Between two neighbouring arms of a drone lies a brace of two flat strips, one 9 mm above the other, and a landing leg hangs from it; this is the lower strip. Take the strip's middle as datum. M3 bolts tie it to the arms 96.6 mm to each side, both 6.4 mm outward of the centre line. The leg's socket stands on the centre line 58 mm to one side: its shoulder bears from below, and its 10 mm spigot passes up to the upper strip. Another M3 bolt with a spacer joins the strips 80 mm to the other side. A hard landing pushes the leg up with 121 N, shared by both strips, and twists its socket about the strip's length with up to 18 N m, since the foot stands further out. Against this twist, tubes tie the legs to each other, side to side and front to back, at least 180 mm below the strips. Half of the 2,000 made each year are fitted in mirrored positions. Keep it light and cheap; the works has a router but no carbon sheet.

A flat strip with no top or bottom can simply be turned over for the mirrored positions, so one part covers both. I rout it from 3 mm aluminium 6061-T6 and have it anodised against corrosion. It weighs 22 g.

The strip is 14 mm wide. Round the leg it widens to 20 mm, because the 10.2 mm hole for the spigot would otherwise leave under 2 mm on each side. The ends step outward to reach the arm bolts and keep about 3 mm of material beyond those holes.

Strength decides the material. The nearer arm bolt takes 121 x 154.6 / 193.2 = 97 N, which bends the pair by 3.7 N m at the leg. This strip offers 9.8 x 3² / 6 = 15 mm³ there, and even if the upper one gives 23 mm³ the stress is near 98 MPa. The socket's twist comes on top. The strips couldn't bear it alone: over the 12 mm between their mid-planes, 18 N m would push each sideways with 1,500 N. That would bend this one edgewise by 1,500 x 154.6 / 193.2 x 0.0386 = 46 N m, which adds 267 MPa at the 173 mm³ beside the hole. But the strips give far more easily than the leg, so the tubes between the legs take nearly all the twist, as a pull of 18 / 0.18 = 100 N. The leg's top pushes the strips sideways as hard, which bends this one by at most 100 x 154.6 / 193.2 x 0.0386 = 3.1 N m and adds 18 MPa. Together that makes 98 + 18 = 116 MPa, against aluminium's yield of 276. Phenolic laminate would halve the weight, but it breaks at little over 100 MPa, just short of a hard landing's load.

I ask the upper strip's designer for the same 3 mm aluminium. A phenolic strip gives far more easily, and would leave this one most of the 3.7 N m: up to 3.7 / 0.015 = 250 MPa, which is too near the yield. The tubes between the legs must stay, since without them aluminium would yield too, at 98 + 267 = 365 MPa.

The model, in CadQuery:

```python
"""Lower brace, routed from 3 mm aluminium 6061-T6 and anodised."""

import math
import cadquery as cq

M3_CLEAR = 3.4
BAND_R = 234
BAND_EAR = 23.5
BRACE_T = 3
BRACE_U, BRACE_W, BRACE_STRAIGHT, BRACE_END_R, BRACE_BOSS_R = 208, 14, 82, 4.8, 10
BRACE_SPACER_V, LEG_V = -80, 58
BRACE_EAR_U = BAND_R * math.cos(math.radians(30)) + BAND_EAR * math.sin(math.radians(30))
BRACE_EAR_V = BAND_R * math.sin(math.radians(30)) - BAND_EAR * math.cos(math.radians(30))
SPIGOT_D = 10
leg_hole = SPIGOT_D + 0.2

ear = BRACE_EAR_U - BRACE_U
end = [(BRACE_W / 2, BRACE_STRAIGHT - 4), (ear + BRACE_END_R, BRACE_EAR_V - 8), (ear + BRACE_END_R, BRACE_EAR_V + 2.5), (ear - 2, BRACE_EAR_V + 6), (-BRACE_W / 2, BRACE_STRAIGHT + 2)]
boss = (
    cq.Workplane("XY")
    .center(0, LEG_V)
    .slot2D(2.2 * BRACE_BOSS_R, 2 * BRACE_BOSS_R, 90)
    .extrude(BRACE_T / 2, both=True)
)
strip = (
    cq.Workplane("XY")
    .polyline(end + [(x, -y) for x, y in end[::-1]])
    .close()
    .extrude(BRACE_T / 2, both=True)
    .union(boss)
    .edges("|Z")
    .filter(lambda e: abs(e.Center().y - LEG_V) > BRACE_BOSS_R / 2)
    .fillet(4)
)
strip = (
    strip.faces(">Z")
    .workplane(origin=(0, 0, 0))
    .pushPoints([(ear, -BRACE_EAR_V), (ear, BRACE_EAR_V), (0, BRACE_SPACER_V)])
    .hole(M3_CLEAR)
    .faces(">Z")
    .workplane(origin=(0, 0, 0))
    .pushPoints([(0, LEG_V)])
    .hole(leg_hole)
)

result = strip
```
